A toy quadcopter is sold under several labels, and this cover on its back is the piece that gives each one its look. It also hides an opening and the radio aerial beneath.

Take the craft's middle on the floor as datum, nose to +y, in mm. The cover drops into a round-ended well in the body, floor at z 35.5, running from y -38.95 to 43.45. The well is 25.5 wide at y 2 and narrows to about 20 at y -32 and about 21 at y 38. From y 16 forward these widths include an extra 0.8 all round. The deck beside it is at z 38.7, lower at both ends. Two 1.4 x 4 self-tapping screws come up through the well's floor at (0, 29) and (0, -25), their heads seated at z 34.6. The aerial, a 0.8 wire, lies at x 3.6, z 43.7, from y 12 back to y -2. Expect crashes upside down. 100,000 a year.

A cover that changes with the label should be one small moulding, so this is ABS from a polished cavity that takes print. The hump's wall is 1.1 mm, for the knocks of an upside-down crash. The step and the windscreen shape described below are added outside it, so the wall grows to as much as 1.9 mm at the step and about 1.7 mm at the windscreen.

It is a smooth hump, 25.2 mm wide at the foot and rising to z 49.2, so the aerial at z 43.7 lies free beneath it. Toward the front a step 0.8 mm proud fills the wider part of the well. A windscreen shape stands 0.6 mm above the hump.

Two bosses, 3.2 mm at the foot, meet the screws from below, so no fastener shows outside. The screws reach only to z 38.6, but the pilot holes run on to z 43 and 44.2. That keeps a solid plug of plastic away from the glossy skin, where it would leave a deep sink mark. A faint ring may still show: the boss's own wall is about 1.25 mm where it joins the roof, and under gloss it should be no more than about 0.6 of the skin, or 0.7 mm at the rear boss and 1.0 mm at the front one, where the windscreen shape thickens the skin. Look for it on the first mouldings; if it shows, give the whole cavity a fine matt texture instead of the polish. That still takes print, while a matt spot over each boss would show as a patch.

The model, in FreeCAD:

```python
"""Canopy."""

import math
import FreeCAD as App
import Part
from FreeCAD import Vector

DRAFT = 1  # degrees
CANOPY_PLAN = [(0, 0), (0.35, 0.012), (0.68, 0.055), (0.89, 0.14), (0.98, 0.3), (1, 0.5), (0.99, 0.7), (0.93, 0.85), (0.75, 0.945), (0.4, 0.99), (0, 1)]
CANOPY_FOOT = 35.5
CANOPY_WALL = 1.1
CANOPY = [(CANOPY_FOOT, 12.6, -38.8, 42.5), (38.5, 12.5, -37, 39), (41.7, 12.1, -33.2, 33.5), (44.7, 11.3, -27.3, 27), (47, 10.1, -20, 21.5), (48.5, 8.4, -11.5, 17.6), (49.2, 6.4, -3, 15.3)]
WINDSCREEN = [(0, 17.8), (5.3, 19.3), (8.5, 24), (9.2, 29.5), (7.7, 35.5), (4, 38.6), (0, 39.3)]  # half outline, seen from above
WINDSCREEN_RISE = 0.6
CANOPY_SCREWS, CANOPY_CORES = [(0, 29), (0, -25)], (43, 44.2)  # and the z up to which their bosses are cored
COWL, COWL_RISE = [(16, 35.5), (20.5, 43.5), (46, 36.2)], 0.8  # the step round the canopy's front: (y, z) seen from the side
SMALL_PILOT = 1.1


def post(d, tip, root, draft=DRAFT):
    """A drafted boss or core pin on the z axis, d across at its tip."""
    wide = d / 2 + abs(root - tip) * math.tan(math.radians(draft))
    return Part.makeCone(d / 2, wide, abs(root - tip), Vector(0, 0, tip), Vector(0, 0, root - tip))


def pilot(d, tip, mouth, draft=0.6):
    """The core pin of a screw boss that opens downward, d across in the middle of the screw's thread."""
    return post(d - 2 * (tip - mouth - 2) * math.tan(math.radians(draft)), tip, mouth - 1, draft)


def ring_of(plan, z, half, tail, nose):
    right = [Vector(across * half, tail + along * (nose - tail), z) for across, along in plan]
    return right + [Vector(-p.x, p.y, z) for p in right[-2:0:-1]]


def closed_curve(points, spacing=None):
    spacing = spacing or points
    steps = [0.0]
    for a, b in zip(spacing, spacing[1:] + spacing[:1]):
        steps.append(steps[-1] + math.sqrt((b - a).Length))
    curve = Part.BSplineCurve()
    curve.interpolate(Points=points, PeriodicFlag=True, Parameters=steps)
    return Part.Wire([curve.toShape()])


def hull(plan, levels, wall=0):
    """A smooth body through level outlines, from its open rim to its flat crown; with a wall, the room inside it."""
    rings = [ring_of(plan, *row) for row in levels]
    side, last, curves = math.copysign(1, levels[-1][0] - levels[0][0]), len(rings) - 1, []
    for k, ring in enumerate(rings):
        rises = [b - a for a, b in zip(rings[max(k - 1, 0)], rings[min(k + 1, last)])]
        normals = [(ring[(j + 1) % len(ring)] - ring[j - 1]).cross(rise * side).normalize() for j, rise in enumerate(rises)]
        drop = wall * (0 if k == 0 else 1 if k == last else sum(abs(n.z) for n in normals) / len(ring))
        points = [p - Vector(n.x, n.y, 0) * ((wall - drop * abs(n.z)) / (1 - n.z**2)) - Vector(0, 0, side * drop) for p, n in zip(ring, normals)]
        curves.append(closed_curve(points, rings[0]))
    return Part.makeLoft(curves, True, False, False, 8)


hump = hull(CANOPY_PLAN, CANOPY)

right = [Vector(x, y, CANOPY_FOOT + 1) for x, y in WINDSCREEN]
outline = Part.Face(closed_curve(right + [Vector(-p.x, p.y, p.z) for p in right[-2:0:-1]]))
windscreen = outline.extrude(Vector(0, 0, 20)).common(hump.translated(Vector(0, 0, WINDSCREEN_RISE)))

profile = [COWL[0], (COWL[0][0] - 0.5, CANOPY_FOOT - 1), (COWL[-1][0], CANOPY_FOOT - 1), *COWL[:0:-1], COWL[0]]
cowl = Part.Face(Part.makePolygon([Vector(-20, y, z) for y, z in profile])).extrude(Vector(40, 0, 0))
cowl = cowl.common(hull(CANOPY_PLAN, [(z, half + COWL_RISE, tail - COWL_RISE, nose + COWL_RISE) for z, half, tail, nose in CANOPY]))

skin = hump.fuse(windscreen).fuse(cowl).removeSplitter()

room = hull(CANOPY_PLAN, CANOPY, CANOPY_WALL)
room = room.cut([post(3.2, CANOPY_FOOT, CANOPY[-1][0]).translated(Vector(x, y, 0)) for x, y in CANOPY_SCREWS])
room = room.fuse([pilot(SMALL_PILOT, top, CANOPY_FOOT).translated(Vector(x, y, 0)) for (x, y), top in zip(CANOPY_SCREWS, CANOPY_CORES)])

result = skin.cut(room)
Part.show(result)
```
